- Couples a tractor's top link to the mast of a transport box. The driver pulls it out by hand at every change of implement.
- Standard: ISO 730 Category 1, so 18.92 to 19.00 mm where it carries the link.
- Datum: right outer face of the mast. The mast's two 8 mm plates have inner faces 52 mm apart, 68 mm over the outside, with 19.5 mm holes.
- A 3 mm washer lies on the left outer face. Beyond it an 11 mm linch pin, dropped through from above, secures the part.
- Load: 3.4 kN from the link between the plates, 6.8 kN over bumps.
- Left out in rain and mud.
- Yearly need: 1,000.

Bending decides the steel. With the bump load at mid-span, 6,800 N × 60 mm / 4 = 102 N m. On an 18.95 mm bar that is about 153 MPa, which C45 carries well.

The pin is turned in one piece from bar just over its 32 mm head, then zinc plated against rust. The head is 10 mm thick, enough to grasp, and cannot pass the 19.5 mm hole.

The shank is 97 mm long. Its 12 mm cross hole sits 80 mm from the head, so the linch pin clears the washer by 3.5 mm at its shaft but by only 1.5 mm at its 15 mm head, which sits beside the rim of the 37 mm washer. It drops in with up to 1.5 mm of dirt in the joint. The shank has 11 mm of solid end beyond the hole. A 2 mm chamfer at the tip helps it find the second plate.

The model, in FreeCAD:

```python
"""Top-link pin."""

import FreeCAD as App
import Part
from FreeCAD import Vector

TOP_D = 18.95
TOP_L = 97
HEAD_D, HEAD_H, LINCH_HOLE, LINCH_END = 32, 10, 12, 17  # ISO 730 cross holes, for DIN 11023 linch pins
PIN_CROWN, PIN_TIP = 1.5, 2  # chamfers
d = TOP_D
length = TOP_L
hole = LINCH_HOLE
end = LINCH_END

head = Part.makeCylinder(HEAD_D / 2, HEAD_H)
crown = [e for e in head.Edges if e.BoundBox.ZMin > HEAD_H - 0.1]
head = head.makeChamfer(PIN_CROWN, crown)

shank = Part.makeCylinder(d / 2, length, Vector(0, 0, -length))
tip = [e for e in shank.Edges if e.BoundBox.ZMax < -length + 0.1]
shank = shank.makeChamfer(PIN_TIP, tip)

pin = head.fuse(shank)

circle = Part.makeCircle(hole / 2, Vector(0, 0, end - length), Vector(1, 0, 0))
disc = Part.Face(Part.Wire(circle))
linch_hole = disc.extrude(Vector(d, 0, 0)).fuse(disc.extrude(Vector(-d, 0, 0)))

result = pin.cut(linch_hole)
Part.show(result)
```
